The forearm of a 5 kg robot arm joins a roll drive at the elbow to a pitch drive at the wrist. x runs from the elbow's centre to the wrist axis at x = 420 mm; y runs along the wrist axis.

- Roll drive: on the x axis, 99 mm across outside, its case ending at x = 90 and its fixed reducer, 90 mm across, at x = 113. Output face at x = 128, with a 24 mm pilot, six M5 threads on a 38 mm circle and a 4 mm dowel. Peak 107 N m.
- Wrist drive: 78 mm across outside, its case ending at y = −52 and its reducer, 70 mm across, at y = −71.5. Output face at y = −83.5, with a 20 mm pilot, four M4 threads on a 44 mm circle and a 3 mm dowel. Peak 36 N m.
- The tool flange, with its socket and button, swings round the wrist axis at up to 139 mm radius and takes up y = −47 to 47.
- Two cables, 2.8 and 3 mm thick, run inside, with a coil of 34 mm mean diameter and 80 mm length.
- Both drives' screws must be reachable with a key.
- Wiped with disinfectant. 100 a year.

The tool must fold back past the forearm, so the link can't run straight. It starts as a 99 mm round on the roll axis and cranks over to y = −100 to −55 at the wrist, clear of the swinging tool flange and 3 mm beyond the wrist's case. The round hub on the wrist axis comes to within 1 mm of that case. A tool 63 mm across folds right back only if it is no longer than about 70 mm; a longer one meets the slanted face near the elbow.

A closed hollow crank can't be milled from one block, and 100 a year suits a sand pattern. It is cast in A356 round one core, with walls of 4.5 mm. The closed section resists the roll drive's twist. Only the oval opening near the roll joint breaks it. Taken there as an open strip, 240 mm round and 4.5 mm thick, it sees 3 × 107,000 / (240 × 4.5²) = 66 MPa in shear at the peak. In shear, A356 yields at about 95 MPa in the T6 temper, so the castings need that heat treatment.

The cable coil, in 3 mm cable, is 34 + 3 = 37 mm across outside. It also opens by up to 1.5 of its 10 turns as the roll and wrist joints turn, by up to 540° together, and is then 34 × 10 / 8.5 + 3 = 43 mm across. A link from y = −100 to −54 has a room only 37 mm high, where the coil has no play at rest and jams as it opens. So the link is deeper along the coil, and runs from y = −104 to −50 at the coil's far end. The room there is 54 − 2 × 4.5 = 45 mm high, which leaves 1 mm on each side of the open coil. The link's inner side still clears the tool flange there by about 2.5 mm. Before the wrist's hub the outer side is back at y = −100, so the seat of the hub's cover stands free.

Both drive seats are machined, with webs of 8 mm at the roll joint and 5 mm at the wrist. Round the reducers this leaves walls of 3.75 mm and 3.25 mm. Metal is left solid round the sockets, so no thin fin of sand stands there.

The roll joint's screws sit deep in the tube. An oval opening of 80 × 56 mm on a slanted face lets a key reach them. A 54 mm opening does the same at the wrist. Both have threaded bosses for covers.

CAD program (build123d, mm):

```python
"""Forearm."""

import math
from bisect import bisect
from collections import namedtuple
from functools import cache
from itertools import accumulate
from build123d import *

PITCH = {2.5: 0.45, 3: 0.5, 4: 0.7, 5: 0.8, 6: 1, 8: 1.25, 10: 1.5, 12: 1.75}
CLEAR = {2.5: 2.9, 3: 3.4, 4: 4.5, 5: 5.5, 6: 6.6, 8: 9, 10: 11, 12: 13.5}
HEAD_ROOM = {2.5: 5, 3: 6, 4: 7.5, 5: 9.5, 6: 11, 8: 14}
PRESS = 0.02
FOREARM = 420


class Drive(namedtuple("Drive", "skin od m ring out spline flange pilot link_pcd link_n link_from link_m web dowel dowel_at")):
    """One size of joint drive, where a link meets it. z runs along the axis toward the output; z = 0 is the seat of the reducer."""

    @property
    def face(s):
        return s.out + s.flange


MEDIUM = Drive(skin=99, od=90, m=3, ring=20, out=29, spline=70, flange=9, pilot=24,
               link_pcd=38, link_n=6, link_from=30, link_m=5, web=8, dowel=4, dowel_at=0)
SMALL = Drive(skin=78, od=70, m=3, ring=16.5, out=23.5, spline=50, flange=8, pilot=20,
              link_pcd=44, link_n=4, link_from=22.5, link_m=4, web=5, dowel=3, dowel_at=67.5)
Module = namedtuple("Module", "name drive barrel_seat leg_seat belly end disc round_from blend cap_at cap_slant wall")
ELBOW = Module("Elbow", MEDIUM, 68, 90, 53, 75, 35, 59, 10, 46, 24, 4.5)
WRIST = Module("Wrist", SMALL, 52, 88, 42.5, 67, 28, 53, 6, 38, 24, 4)
# Deeper from x = 253 to 337, where the room holds a coil of cables that opens to 43 across
FOREARM_ROWS = [(85, -49.5, 49.5, 49.5, 2), (113, -51, 49.5, 49.5, 2), (141, -58, 47, 49, 2.1), (169, -69, 32, 47, 2.3), (197, -81, 0, 44, 2.4), (225, -93, -27, 41, 2.5),
                (253, -103, -41, 39, 2.6), (281, -104, -48, 37, 2.7), (309, -104, -50, 36, 2.8), (337, -104, -50, 35, 3), (365, -100, -55, 35, 3), (393, -100, -55, 36, 3), (420, -100, -55, 37, 3)]
LINK_WALL = 4.5
Hub = namedtuple("Hub", "drive x seat face opening screws cap")
WRIST_HUB = Hub(SMALL, FOREARM, WRIST.barrel_seat, 101, 27, 31, 35.5)
HATCH_AT, HATCH_SLANT, HATCH_CAP, HATCH_OPENING, HATCH_SCREWS, HATCH_SEAT = (175, 6), 46, (46, 37), (40, 28), 32, 1  # slanted cap on the forearm
X, Y, Z = Vector(1, 0, 0), Vector(0, 1, 0), Vector(0, 0, 1)


def sin(degrees):
    return math.sin(math.radians(degrees))


def cos(degrees):
    return math.cos(math.radians(degrees))


def tan(degrees):
    return math.tan(math.radians(degrees))


def frame(origin, x=X, z=Z):
    return Location(Plane(Vector(origin), x_dir=Vector(x), z_dir=Vector(z)))


def spot(place, *point):
    """A point of a frame, in the frame's parent."""
    return (place * Pos(Vector(*point))).position


def heading(place, *way):
    return spot(place, *way) - place.position


def circle_of(d, count, z, start=0):
    return [Vector(d / 2 * cos(start + k * 360 / count), d / 2 * sin(start + k * 360 / count), z) for k in range(count)]


class Bore(namedtuple("Bore", "at way d depth kind pitch", defaults=("through", None))):
    """A hole from at, along way. kind: through, blind, flat (a counterbore), sunk (countersunk to twice its size), ream, ream blind, tap, tap blind."""

    def within(self, place):
        return self._replace(at=spot(place, self.at), way=heading(place, self.way))

    @property
    def lead(self):
        return self.pitch or PITCH[self.d]

    @property
    def drill(self):
        """Diameter and full depth of the drill that opens it."""
        if self.kind.startswith("tap"):
            return round(self.d - self.lead + 0.001, 2 if self.d < 3.5 else 1), self.depth + (2.5 * self.lead if "blind" in self.kind else 0)
        if self.kind.startswith("ream"):
            return round(self.d - (0.2 if self.d < 13 else 0.5), 1), self.depth + (1 if "blind" in self.kind else 0)
        return self.d, self.depth


def bores(points, way, d, depth, kind="through", pitch=None):
    return [Bore(Vector(p), Vector(way), d, depth, kind, pitch) for p in points]


def within(place, holes):
    return [hole.within(place) for hole in holes]


def drilled(holes):
    """Cuts the holes from the part that is being built."""
    tools = []
    for hole in holes:
        d, depth = hole.drill
        mouth = [(hole.d + 0.01, -0.01), (hole.d / 2, hole.d / 2)] if hole.kind == "sunk" else [(hole.d / 2, -0.01)]
        line = [(0, -0.01), *mouth, (hole.d / 2, hole.depth)]
        if "blind" in hole.kind:
            line += [(d / 2, hole.depth), (d / 2, depth)] * (d < hole.d) + [(0, depth + 0.3 * d)]
        else:
            line += [(0, hole.depth)]
        tools.append(Plane(hole.at, z_dir=hole.way).location * spun(line))
    add(tools, mode=Mode.SUBTRACT)


def broken(profile):
    """A profile (r, z[, chamfer]) with its chamfers drawn out."""
    out = []
    for before, here, after in zip(profile[-1:] + profile, profile, profile[1:] + profile[:1]):
        if len(here) == 2:
            out.append(tuple(here))
            continue
        for other in (before, after):
            step = here[2] / math.dist(here[:2], other[:2])
            out.append((here[0] + (other[0] - here[0]) * step, here[1] + (other[1] - here[1]) * step))
    return out


def half_section(profile):
    return Face(Wire.make_polygon([(r, 0, z) for r, z in broken(profile)]))


def spun(profile):
    return Solid.revolve(half_section(profile), 360, Axis.Z)


def sleeve(bore, outside, z0, z1, edge=0.0):
    cut = (edge,) * bool(edge)
    return [(bore / 2, z0, *cut * bool(bore)), (outside / 2, z0, *cut), (outside / 2, z1, *cut), (bore / 2, z1, *cut * bool(bore))]


def rounded_outline(points):
    """A face through corners (x, y, radius)."""
    with BuildSketch(mode=Mode.PRIVATE) as sketch:
        add(Face(Wire.make_polygon([p[:2] for p in points])))
        for x, y, r in points:
            if r:
                fillet(sketch.vertices().sort_by_distance((x, y, 0))[0], r)
    face = sketch.sketch.face()
    return face if face.normal_at().Z > 0 else -face


def oblong(w, h, r, x=0, y=0):
    return rounded_outline([(x + a * w / 2, y + b * h / 2, r) for a, b in ((-1, -1), (1, -1), (1, 1), (-1, 1))])


def grown(face, by, z=0):
    wire = face.outer_wire().offset_2d(by, kind=Kind.INTERSECTION) if abs(by) > 1e-6 else face.outer_wire()
    return Face(wire).moved(Pos(0, 0, z))


def prism(face, z0, z1):
    return Solid.extrude(face.moved(Pos(0, 0, z0)), Vector(0, 0, z1 - z0))


def link_screws(s, z):
    return circle_of(s.link_pcd, s.link_n, z, s.link_from)


def dowel_spot(s, z):
    return circle_of(s.link_pcd, 1, z, s.dowel_at)


def barrel_frame(seat, x=0):
    return frame((x, -seat, 0), X, -Y)


def leg_frame(seat):
    return frame((seat, 0, 0), Y, X)


def section(x, y0, y1, half_width, n, draft):
    """The outline across a link at x. n: 2 is an ellipse, 4 nearly square. Both halves lean in from the parting plane z = 0 by the draft, which is 0 for the forearm: its round sides need none."""
    y, half, edges = (y0 + y1) / 2, (y1 - y0) / 2, []
    lean, turns = tan(draft) * half_width, [k * math.pi / 400 for k in range(401)]
    rise = [abs(math.sin(t)) ** (2 / n) if 0 < k < 400 else 0 for k, t in enumerate(turns)]
    for high in (half_width, -half_width):
        fine = [Vector(x, y + (half - lean * r) * math.copysign(abs(math.cos(t)) ** (2 / n), math.cos(t)), high * r) for t, r in zip(turns, rise)]
        run = [0, *accumulate((b - a).length for a, b in zip(fine, fine[1:]))]
        spots = [(bisect(run, s := run[-1] * k / 12) - 1, s) for k in range(1, 12)]
        points = [fine[0], *(fine[i] + (fine[i + 1] - fine[i]) * ((s - run[i]) / (run[i + 1] - run[i])) for i, s in spots), fine[-1]]
        ways = [Vector(0, -lean, way * high).normalized() * (run[-1] / 12) for way in (1, -1)]
        edges.append(Edge.make_spline(points, ways, parameters=list(range(13)), scale=False))
    return Wire(edges)


def beam(rows, wall, draft):
    """The smooth body of a link, or with a wall the room inside it."""
    wires = []
    for before, (x, y0, y1, half, n), after in zip(rows[:1] + rows, rows, rows[1:] + rows[-1:]):
        steep = [min(math.hypot(1, (after[k] - before[k]) / (after[0] - before[0])), 1.5) for k in (1, 2)]
        wires.append(section(x, y0 + wall * steep[0], y1 - wall * steep[1], half - wall, n, draft))
    return Solid.make_loft(wires)


def hub_frame(hub):
    return barrel_frame(hub.seat, hub.x)


def hub_skin(hub, stock=0.0):
    r, top = hub.drive.skin / 2, hub.face - hub.seat
    pad = [(hub.cap + 0.5, top + stock)] if stock else []
    return hub_frame(hub) * spun([(0, 1 - stock), (r, 1 - stock), (r, top - 9), (r - 0.6, top - 5.5), (hub.cap + 1, top), *pad, (0, top + stock)])


def socket(s, stock=0.0):
    """What a link leaves free for the reducer, the output flange and its pilot."""
    r, heads = s.od / 2 + 0.75 - stock, s.ring + s.m + 1
    return [(0, -30), (r, -30), (r, heads - stock), (s.spline / 2 + 4 - stock, heads - stock), (s.spline / 2 + 4 - stock, s.face - stock), (s.pilot / 2 - stock, s.face - stock), (s.pilot / 2 - stock, s.face + s.web + 3), (0, s.face + s.web + 3)]


def socket_wall(s):
    """It is one with the hub's skin up to the web, so that no thin fin of the core stands between them."""
    r = s.od / 2 + 0.75
    return sleeve(0, 2 * (r + 4), -5, s.face + s.web - 1)


def screw_pad(s, stock=0.0):
    return sleeve(0, s.link_pcd + HEAD_ROOM[s.link_m] + 1, s.face + 1, s.face + s.web + stock)


def link_holes(s):
    return bores(link_screws(s, s.face), Z, CLEAR[s.link_m], s.web) + bores(dowel_spot(s, s.face), Z, s.dowel + PRESS, s.web, "ream")


def hub_cap_screws(hub):
    return circle_of(2 * hub.screws, 2, hub.face - hub.seat, 90)


def hub_cap_holes(hub):
    return bores(hub_cap_screws(hub), -Z, 3, 5.5, "tap blind")


def hub_room(room, hub, stock):
    """Adds a hub's hollow to a link's: the way for the cables on the cap's side, and the socket on the drive's side."""
    s, place, top = hub.drive, hub_frame(hub), hub.face - hub.seat
    with BuildPart() as hollow:
        add(room)
        add(place * spun([(0, s.face), (s.skin / 2 - LINK_WALL, s.face), (s.skin / 2 - LINK_WALL, top - 10), (hub.opening + 3, top - 5), (hub.opening, top - 5), (hub.opening, top + 30), (0, top + 30)]))
        add(place * spun(socket_wall(s)), mode=Mode.SUBTRACT)
        add(place * spun(screw_pad(s, stock)), mode=Mode.SUBTRACT)
        for at in hub_cap_screws(hub):
            add(place * prism(oblong(8, 16, 3.9, at.X, at.Y + math.copysign(4.5, at.Y)), s.face + 2, top + 31), mode=Mode.SUBTRACT)
        add(place * spun(socket(s, stock)))
    return hollow.part


def hub_holes(hub):
    return within(hub_frame(hub), link_holes(hub.drive)), within(hub_frame(hub), hub_cap_holes(hub))


def hatch_plane():
    normal = Vector(cos(HATCH_SLANT), sin(HATCH_SLANT), 0)
    return Plane((*HATCH_AT, 0), Z.cross(normal), normal)


def ellipse(a, b):
    return Face(Wire([Edge.make_ellipse(a, b)]))


def hatch_cut(wall):
    """The slanted face round the cap's seat, which runs out into the forearm's inner side. It has draft both ways."""
    start, bend = (hatch_plane().from_local_coords((u, 0, -HATCH_SEAT)) for u in (85, -58))
    outline = rounded_outline([(start.X, start.Y, 0), (bend.X, bend.Y, 30), (290, -42, 0), (290, start.Y, 0)])
    return Solid.make_loft([grown(outline, wall + abs(z) * tan(1.3), z).outer_wire() for z in (-70, 0, 70)], True)


def hatch_screws():
    return [hatch_plane().origin + Z * side * HATCH_SCREWS for side in (-1, 1)]


@cache
def forearm_skin(stock=0.0):
    with BuildPart() as skin:
        add(beam(FOREARM_ROWS, 0, 0))
        add(hatch_cut(0), mode=Mode.SUBTRACT)
        add(hatch_plane().location * prism(ellipse(*HATCH_CAP), -HATCH_SEAT - 2, stock))
        add(hub_skin(WRIST_HUB, stock))
    return skin.part


@cache
def forearm_room(stock=0.0):
    s, place = MEDIUM, leg_frame(ELBOW.leg_seat)
    with BuildPart() as room:
        add(beam(FOREARM_ROWS, LINK_WALL, 0))
        add(hatch_cut(LINK_WALL + 0.5), mode=Mode.SUBTRACT)
        add(hatch_plane().location * prism(ellipse(*HATCH_OPENING), -LINK_WALL - 6, 30))
        for side in (-1, 1):
            add(hatch_plane().location * prism(oblong(9, 20, 4.4, 0, side * (HATCH_SCREWS + 6.5)), -12, 1 + stock), mode=Mode.SUBTRACT)
        add(place * spun(sleeve(0, 2 * s.skin, -20, s.face + s.web - 1)), mode=Mode.SUBTRACT)
        add(place * spun(screw_pad(s)), mode=Mode.SUBTRACT)
        add(place * spun(socket(s, stock)))
    return hub_room(room.part, WRIST_HUB, stock)


def forearm_holes():
    return within(leg_frame(ELBOW.leg_seat), link_holes(MEDIUM)), bores(hatch_screws(), -hatch_plane().z_dir, 3, 7.5, "tap blind")


@cache
def make_forearm():
    with BuildPart() as arm:
        add(forearm_skin())
        split(bisect_by=Plane(leg_frame(ELBOW.leg_seat + 1)), keep=Keep.TOP)
        add(forearm_room(), mode=Mode.SUBTRACT)
        drilled([hole for side in (*forearm_holes(), *hub_holes(WRIST_HUB)) for hole in side])
    return arm.part


result = make_forearm()
```
